Design the piece that hooks behind a busway housing's edge lip and pulls a flat steel carrier against the housing. From the carrier's underside, the lip reaches back 15 mm. It is 1.5 to 2.7 mm thick, and its outer face is 74.5 to 76.5 mm from the housing's centre line. A 12.7 mm bolt comes through the carrier outside the lip, can slide between 84.5 and 91.5 mm from that line, and reaches 54 mm back. A nut 22 mm across flats and 7.5 mm thick, with a round bearing face of 21 mm, pulls with 7.9 kN.

On the far side of the bolt, the carrier is flat out to 106 mm from that line. With the nut slackened but still fully on, the piece must drop behind the lip and turn. Turned a quarter, it must let the housing past. It works indoors, and we need 4,000 a year.

I make it a lever: a heel on the carrier, the bolt in the middle, and a notch on the lip's edge. The heel and notch are each about 12 mm from the bolt, so the lip gets half the pull, about 3.9 kN.

At 4,000 a year two small dies pay, one for the outline and hole and one for the legs. The piece is a U of 3 mm S355MC, 33.5 x 27 x 24 mm. This forming grade bends to a quarter of its thickness, 0.75 mm, so it takes the legs' 1 mm inside radius; plain S355 may crack there. The legs are 21 mm apart inside, so the nut's face reaches them and the base bends less. The base is still the weak spot, at an estimated 280 MPa by the hole's edge.

The notch's floor is 14.7 mm from the heel's level, so a 15 mm lip is pressed before the heel lands. A sloping tooth draws the piece inward. The legs fall away by 2 mm from heel to notch, to stay off the carrier. Turned, its 13.5 mm half width clears the housing once the bolt is slid out.

The model, in CadQuery:

```python
"""Hook clamp. x runs from the bolt's axis towards the housing, z from the nut's face towards the carrier.

The heel's top, at z = CLAMP_H, faces the carrier's underside.
"""

import cadquery as cq

T = 3  # sheet
BOLT_HOLE = 13.5  # for the 12.7 mm bolt
LIP_H = 15  # lips 1.5 to 2.7 thick, on a housing 149 to 153 wide
CLAMP_W, CLAMP_H, CLAMP_R = 27, 24, 1
HEEL_X, NOTCH_X, NOSE_X = 13, 10.5, 20.5
HEEL_L = 2.5
TAKE_UP = 2  # the legs fall away from heel to notch, and stay clear of the carrier on a shallow lip
BITE = 0.3  # the lip meets the notch's floor before the heel meets the carrier
NOTCH_Z = CLAMP_H - LIP_H + BITE
NOTCH_W, NOTCH_R = T, 0.5  # the V ends in a flat floor, as narrow as a punch can be
TOOTH_H, TOOTH_TIP, TOOTH_R = 15.5, 4, 1


def u_channel(length, width, height, t, r):
    """Sheet bent into a U, by its outside sizes."""
    inside = (
        cq.Workplane("XY", origin=(0, 0, t))
        .box(length, width - 2 * t, height, centered=(False, True, False))
        .edges("|X and <Z")
        .fillet(r)
    )
    return (
        cq.Workplane("XY")
        .box(length, width, height, centered=(False, True, False))
        .edges("|X and <Z")
        .fillet(r + t)
        .cut(inside)
    )


notch = (
    cq.Workplane("XZ")
    .polyline([
        (HEEL_L - HEEL_X, CLAMP_H),
        (NOTCH_X, CLAMP_H - TAKE_UP),
        (NOTCH_X, NOTCH_Z),
        (NOTCH_X + NOTCH_W, NOTCH_Z),
        (NOSE_X - TOOTH_TIP, TOOTH_H),
        (NOSE_X, TOOTH_H),
        (NOSE_X, CLAMP_H),
    ])
    .close()
    .extrude(CLAMP_W, both=True)
    .edges("|Y")
    .edges("<Z")
    .fillet(NOTCH_R)
)

clamp = (
    u_channel(HEEL_X + NOSE_X, CLAMP_W, CLAMP_H, T, CLAMP_R)
    .translate((-HEEL_X, 0, 0))
    .cut(notch)
)
clamp = clamp.edges("|Y").edges(">>Z[-3]").fillet(TOOTH_R)
clamp = clamp.cut(cq.Workplane("XY").circle(BOLT_HOLE / 2).extrude(T))

result = clamp
```
